A satellite receiver in a drone's nose needs a level seat with a free view of the sky through the plastic shell.

Positions in mm from the wing's leading edge on the centre line; x left, y aft, z up.

1. The receiver is 44 x 44 x 12, weighs 35 g and sticks on with foam tape. Its middle is at x 0, y -172, its underside at z -88.
2. The only support is a plywood frame, 3 thick, whose aft face is at y -203. It may be cut to suit.
3. A sensor on that frame reaches up to z -99.
4. The shell leaves ±40 at this height.
5. A landing jolt of 20 g makes the receiver press with 7 N.
6. Nothing that screens radio may be used.
7. 100 a year.

This is a small cantilever that must be clear to radio. Plywood is, and a laser cuts it from the same 3 mm sheet as the frame.

The plate is 50 mm wide and 55 mm long, which leaves 3 mm beside the receiver and 2 mm behind it. Its underside at z -91 clears the sensor by 8 mm.

Two tabs, each 20 mm wide, at x ±13 go through slots in the frame and are bonded there. They are 3 mm long, so they end flush with its front face. The jolt bends them with 7 N × 31 mm = 217 N mm. Their section modulus is 2 × 20 × 3² / 6 = 60 mm³, so the stress is 3.6 MPa and the shelf needs no bracket below.

CAD program (FreeCAD, mm):

```python
"""Antenna shelf. x and y are the brief's; z = 0 here is the shelf's underside, which lies at z -91 in the drone."""

import math

import FreeCAD as App
import Part
from FreeCAD import Vector

PLY = 3
TAB_W = 20
FRONT_FRAME = -203
SHELF_TABS = 13


def arc(x, y, r, start):
    """A quarter circle about (x, y), counterclockwise from the start angle."""
    points = []
    for angle in (start, start + 45, start + 90):
        a = math.radians(angle)
        points.append(Vector(x + r * math.cos(a), y + r * math.sin(a), 0))
    return Part.Arc(*points).toShape()


half = 25
front = FRONT_FRAME
rear = -148
tab_x = SHELF_TABS
corner = 2

inner = tab_x - TAB_W / 2
outer = tab_x + TAB_W / 2  # the tabs end where the corner arcs begin
tip = front - PLY

front_edges = Part.makePolygon([
    Vector(-outer, front, 0),
    Vector(-outer, tip, 0),
    Vector(-inner, tip, 0),
    Vector(-inner, front, 0),
    Vector(inner, front, 0),
    Vector(inner, tip, 0),
    Vector(outer, tip, 0),
    Vector(outer, front, 0),
]).Edges

outline = Part.Wire(front_edges + [
    arc(half - corner, front + corner, corner, 270),
    Part.makeLine(Vector(half, front + corner, 0), Vector(half, rear - corner, 0)),
    arc(half - corner, rear - corner, corner, 0),
    Part.makeLine(Vector(half - corner, rear, 0), Vector(-half + corner, rear, 0)),
    arc(-half + corner, rear - corner, corner, 90),
    Part.makeLine(Vector(-half, rear - corner, 0), Vector(-half, front + corner, 0)),
    arc(-half + corner, front + corner, corner, 180),
])

result = Part.Face(outline).extrude(Vector(0, 0, PLY))
Part.show(result)
```
